We need the cross beam of a measuring bridge, 30 a year, spanning 2650 mm between the end plates of two legs and carrying a 115 kg carriage whose air pads sweep from 85 to 2425 mm along it. Counting from its lower front edge, the pads run in two 70 mm high rows on the front, centred 37.5 and 212.5 mm up, one such row on the rear centred 185 mm up, an 80 mm row on top centred 42 mm back and a 100 mm row below centred 52 mm back; between the pads the carriage leaves 165 mm of depth and 258 mm of height. A drive belt runs behind it, 65 mm up and 160 mm back, and its idler needs a seat 20 mm in front of the belt's middle; the bridge accelerates, so every kilogram counts. The carriage's two stop blocks stand on the rear face, 112 mm up, on two M8 screws each, 52 and 70 mm along at one end and 2440 and 2458 mm at the other. The right leg's seat takes two M10 screws from below, 2540 mm along. The covers hang on eight M5 spacers, four below and four behind, 40 and 2470 mm along, and a 12 mm wide scale is glued on top, centred 116 mm back.

Low mass and a long, constant section point to an extrusion. This one is 150 x 250 mm in 6063, with walls of mostly 10 to 14 mm, and weighs about 93 kg. With I of about 1.05 x 10⁸ mm⁴, the carriage's 1128 N at mid-span bends it by at most 0.06 mm, which repeats and can be mapped.

Two 6 mm webs run from the middle of the front wall to the rear corners and brace the box against twisting. Four corner bosses have extruded core holes, tapped M12 at the ends for the legs. Two 8 mm dowels per end, 128 mm apart, place the plates.

Only the pads' tracks and the two ends are ground. The front is recessed 6 mm between its two 75 mm tracks, and the rear face below 135 mm stands back 10 mm, which puts the idler's seat at 140 mm. The beam is sawn to length, ground on tracks and ends, drilled, tapped and anodised.

The part in FreeCAD (millimetres):

```python
"""Beam."""

import math
import FreeCAD as App
import Part
from FreeCAD import Vector

RIGHT, BACK, UP = Vector(1, 0, 0), Vector(0, 1, 0), Vector(0, 0, 1)
LEFT, DOWN = -RIGHT, -UP
X_RANGE = (-410, 1590)
BEAM_X, BEAM_L, BEAM_D, BEAM_H = 110, 2650, 150, 250
BEAM_TRACK = 75
BEAM_RECESS = 6
REAR_TRACK_Z = 135
REAR_STEP = 10
BEAM_WALL = 10
BEAM_WEB = 6
END_PLATE_T = 15
RAM_X = 775
REAR_PLATE_W = 320
M12_PITCH = 1.75
DOWEL_L = 24
DOWEL_PRESS = 7.98
DRILL_POINT = 1 / math.tan(math.radians(59))
IDLER_X, IDLER_Z = 175 - BEAM_X, 65
LUG_X = -26 - 20 + 12 / 2
BEAM_PORTS = [(25, 25), (115, 25), (25, 225), (125, 225)]


def grid(x, y, z):
    """All points that the given lists of values make."""
    return [Vector(a, b, c) for a in x for b in y for c in z]


def outline(points):
    """The face with the given (y, z) corners."""
    corners = [Vector(0, y, z) for y, z in points]
    return Part.Face(Part.makePolygon(corners + corners[:1]))


def bores(d, depth, way, points):
    """Flat-ended holes into the face that looks along way."""
    return [Part.makeCylinder(d / 2, depth, p - way * depth, way) for p in points]


def drilled(d, depth, way, points):
    """Blind holes that end in the drill's point."""
    holes = []
    for p in points:
        core = Part.makeCylinder(d / 2, depth, p, -way)
        tip = Part.makeCone(d / 2, 0, d / 2 * DRILL_POINT, p - way * depth, -way)
        holes.append(core.fuse(tip))
    return holes


def tap_drill(m, pitch):
    return round(m - pitch + 0.01, 1)


def beam_body():
    """Two tracks in front, one behind, one each above and below; two webs brace the box."""
    step, w = BEAM_D - REAR_STEP, BEAM_WALL
    run = RIGHT * BEAM_L
    skin = outline([(0, 0), (step, 0), (step, REAR_TRACK_Z), (BEAM_D, REAR_TRACK_Z), (BEAM_D, BEAM_H), (0, BEAM_H),
                    (0, BEAM_H - BEAM_TRACK), (BEAM_RECESS, BEAM_H - BEAM_TRACK), (BEAM_RECESS, BEAM_TRACK), (0, BEAM_TRACK)]).extrude(run)
    room = outline([(w + 4, w + 4), (step - w, w + 4), (step - w, REAR_TRACK_Z + w), (BEAM_D - w - 2, REAR_TRACK_Z + w),
                    (BEAM_D - w - 2, BEAM_H - w), (w + 4, BEAM_H - w)]).extrude(run)
    apex = Vector(0, w, BEAM_H / 2)
    webs = []
    for y, z in (BEAM_PORTS[1], BEAM_PORTS[3]):
        reach = Vector(0, y, z) - apex
        web = Part.makeBox(BEAM_L, reach.Length, BEAM_WEB, Vector(0, 0, -BEAM_WEB / 2))
        web.rotate(Vector(0, 0, 0), RIGHT, math.degrees(math.atan2(reach.z, reach.y)))
        web.translate(apex)
        webs.append(web)
    bosses = [Part.makeBox(BEAM_L, 32, 32, Vector(0, y - 16, z - 16)) for y, z in BEAM_PORTS]
    voids = [void.makeFillet(1.5, [e for e in void.Edges if abs(e.Length - BEAM_L) < 0.01])
             for void in room.cut(webs + bosses).Solids]
    ports = [Part.makeCylinder(tap_drill(12, M12_PITCH) / 2, BEAM_L, Vector(0, y, z), RIGHT) for y, z in BEAM_PORTS]
    return skin.cut(voids + ports)


beam = beam_body()

# End plates: M12 threads and dowels
for x, way in ((0, LEFT), (BEAM_L, RIGHT)):
    beam = beam.cut(bores(12, 45 - END_PLATE_T + 2 * M12_PITCH, way, [Vector(x, y, z) for y, z in BEAM_PORTS]))
    beam = beam.cut(drilled(DOWEL_PRESS, DOWEL_L / 2 + 3, way, grid((x,), (11, BEAM_D - 11), (BEAM_H - 11,))))

# Idler slide and its lug
rear = BEAM_D - REAR_STEP
beam = beam.cut(bores(6, BEAM_WALL, BACK, grid((IDLER_X + 36, IDLER_X + 58), (rear,), (IDLER_Z,))))
beam = beam.cut(bores(4, BEAM_WALL, BACK, grid((IDLER_X + LUG_X,), (rear,), (IDLER_Z - 9, IDLER_Z + 9))))

# Stops at the ends of the x travel
for s, end in zip((-1, 1), X_RANGE):
    stop_x = RAM_X + end + s * REAR_PLATE_W / 2 - BEAM_X
    beam = beam.cut(bores(8, BEAM_WALL, BACK, grid((stop_x + s * 25, stop_x + s * 43), (rear,), (112,))))

# Seat and covers
beam = beam.cut(bores(10, BEAM_WALL + 4, DOWN, grid((2540,), (52, 90), (0,))))
beam = beam.cut(bores(5, BEAM_WALL + 4, DOWN, grid((40, 2470), (45, 95), (0,))))
beam = beam.cut(bores(5, BEAM_WALL + 4, BACK, grid((40, 2470), (BEAM_D,), (160, 210))))

result = beam
Part.show(result)
```
